This cover closes the top of a small automaton's drive box and carries the rod on which a 0.1 kg figure stands. Datum: the rod's axis at the roof's top face; x across, y forward.

- Roof 2 mm thick; its opening runs x ±38.2, y -19 to 41. The box's outer edges lie at x = 46, y = -24 and y = 46.
- Four moving wires, 3 mm thick, pass through at x = ±10.5 and ±28.5, between y = -12.6 and 13.5.
- Hold a 2 mm rod upright and stop it turning, by a flat on its front that is 4 mm long from the lower end. The rod's foot is 6.5 mm below datum.
- Worst load: 3.5 N sideways, 146 mm above datum.
- Pass four 0.9 mm leads behind the rod.
- Moving parts below rise to 9.9 mm under datum near the rod, and to 3.3 mm under it at x = ±23 to ±34, toward the front. Two fixed guides rise to 2.4 mm under it at x = ±18 to ±21, from y = 20.5 forward.
- Two clear adhesive tapes hold the cover down. They run from front to rear over its left and right ends, 12 mm wide on the cover, and 25 mm down the box's walls.
- Lifts off for service, once the tapes are peeled, the wires loosened from their clamps in the box and the leads taken out of their plugs there. Indoors; one a year.

A single cover with slots and a boss suits printing. I choose PETG and print it show face down, with the boss upward.

A tongue of 76 x 59.6 mm drops into the opening with 0.2 mm of play a side and takes the sideways load. It is 2 mm deep, so it ends 0.4 mm above the two guides and 1.3 mm above the moving parts beside them. A 1 mm flange rests on the roof, and the tapes hold it there. The sideways load would tip a loose lid: its moment is about 510 N mm, and the figure's 1 N at 22 mm from the rear edge resists with only 22. Over the flange's 66 mm the two tapes take (510 - 22) / 66 = 7.4 N between them. It pulls along the tapes, and each has at least 12 x 25 = 300 mm² on the front wall. That makes 0.012 MPa in shear, and clear tape holds about 0.1 MPa against a short push. With the tapes peeled, the wires loosened and the leads out of their plugs, the lid lifts straight off.

The slots are 4.6 mm wide, which leaves a wire 0.8 mm on each side. They start at y = -13.5, 0.9 mm behind the wires' rearmost place, and run on to y = 34. Their upper edges are chamfered.

The rod's seat is 7.5 mm deep and drilled to 2.1 mm. The plate alone is 3 mm thick there, so a 6 mm boss hangs below it and ends 1.9 mm above the moving parts there. The load's moment is about 510 N mm. Over two halves of the seat that gives 510 / 3.75 = 136 N. The upper half has 7.5 mm², which makes 18 MPa. In the lower half the rod's flat and the screw's way leave about 4.5 mm² against a load from the side, which makes 30 MPa. PETG yields at about 45 MPa, so it bears both. A brass insert in the boss's front takes an M3 screw on to the rod's flat. A 5 mm hole passes the leads, but not their plugs.

The model, in OpenSCAD:

```openscad
// Lid. The origin is on the rod's axis, 100 below the brief's datum: the roof's top face is at z = 100.

$fn = 96;

BOX_TOP = 100;  // height
WALL = 2;
OPENING_Y = [-19, 41];  // under the lid
SLIP = 0.2;  // play a side of lid and floor
INSERT_D = 4;
INSERT_L = 4;
LEAD_HOLE = 5;
LID_X = [-44, 45.5];
LID_Y = [-22, 44];
LID_PROUD = 1;
SLOT_W = 4.6;
SLOT_Y = [-13.5, 34];
SLOT_X = [10.5, 28.5];  // leg, arm
LEAD_EXIT = [1.5, -15];
ROD_D = 2;
LID_SEAT = 7.5;  // of the rod
ROD_FLAT_L = 4;
ROD_BOSS = 8;
ROD_BOSS_H = 6;  // under the lid
GLUE_PLAY = 0.1;
CRANKPIN_L = 40;
WEB_T = 4;
END_PLAY = 0.2;
CLAMP_FACE = 5.5;
CLAMP_WAY = 3.2;
LEAD_IN = 0.3;
SIDES = [-1, 1];
LID_TOP = BOX_TOP + LID_PROUD;
ROOF = BOX_TOP - WALL;
WEB_X = CRANKPIN_L - WEB_T / 2;  // outer faces of the end webs
OPENING_X = [-WEB_X - END_PLAY, WEB_X + END_PLAY];  // between the bushes
ROD_FOOT = LID_TOP - LID_SEAT;
ROD_CLAMP_Z = ROD_FOOT + ROD_FLAT_L / 2;

CORNER_R = 1;
PLUG_CHAMFER = 0.5;
SLOT_CHAMFER = 0.8;
eps = 0.01;

function about(width) = [-width / 2, width / 2];
function inset(pair, by) = [pair[0] + by, pair[1] - by];

// A block between two values of x, y and z.
module span(xs, ys, zs) {
    translate([xs[0], ys[0], zs[0]])
        cube([xs[1] - xs[0], ys[1] - ys[0], zs[1] - zs[0]]);
}

// The part that sits in the opening: round corners, chamfered underneath.
module plug() {
    hull()
        for (x = inset(OPENING_X, SLIP + CORNER_R), y = inset(OPENING_Y, SLIP + CORNER_R))
            translate([x, y, ROOF]) {
                cylinder(h = PLUG_CHAMFER, r1 = CORNER_R - PLUG_CHAMFER, r2 = CORNER_R);
                translate([0, 0, PLUG_CHAMFER])
                    cylinder(h = WALL - PLUG_CHAMFER + eps, r = CORNER_R);
            }
}

// A slot through the lid, chamfered at the top.
module slot() {
    length = SLOT_Y[1] - SLOT_Y[0];
    grow = 2 * (SLOT_CHAMFER + eps);
    translate([0, 0, ROOF - eps])
        linear_extrude(LID_TOP - ROOF + 2 * eps)
            square([SLOT_W, length], center = true);
    translate([0, 0, LID_TOP - SLOT_CHAMFER])
        linear_extrude(SLOT_CHAMFER + eps, scale = [1 + grow / SLOT_W, 1 + grow / length])
            square([SLOT_W, length], center = true);
}

// From a face that looks along +y: the seat of an M3 insert, and its screw's way on to that depth.
module insert_seat(depth) {
    rotate([90, 0, 0])
        translate([0, 0, -eps]) {
            cylinder(h = INSERT_L + eps, d = INSERT_D);
            cylinder(h = depth + eps, d = CLAMP_WAY);
        }
}

// A hole down from z = 0, with a 45 degree lead-in.
module lead_in_hole(d, depth) {
    translate([0, 0, -depth])
        cylinder(h = depth + eps, d = d);
    translate([0, 0, -LEAD_IN])
        cylinder(h = LEAD_IN + eps, r1 = d / 2, r2 = d / 2 + LEAD_IN + eps);
}

difference() {
    union() {
        plug();
        span(LID_X, LID_Y, [BOX_TOP, LID_TOP]);
        span(about(ROD_BOSS), [-ROD_BOSS / 2, CLAMP_FACE], [ROOF - ROD_BOSS_H, ROOF + eps]);
    }
    for (s = SIDES, x = SLOT_X)
        translate([s * x, (SLOT_Y[0] + SLOT_Y[1]) / 2, 0])
            slot();
    translate([0, CLAMP_FACE, ROD_CLAMP_Z])
        insert_seat(CLAMP_FACE);
    translate([0, 0, LID_TOP])
        lead_in_hole(ROD_D + GLUE_PLAY, LID_SEAT);
    translate([LEAD_EXIT[0], LEAD_EXIT[1], LID_TOP])
        lead_in_hole(LEAD_HOLE, LID_TOP - ROOF + eps);
}
```
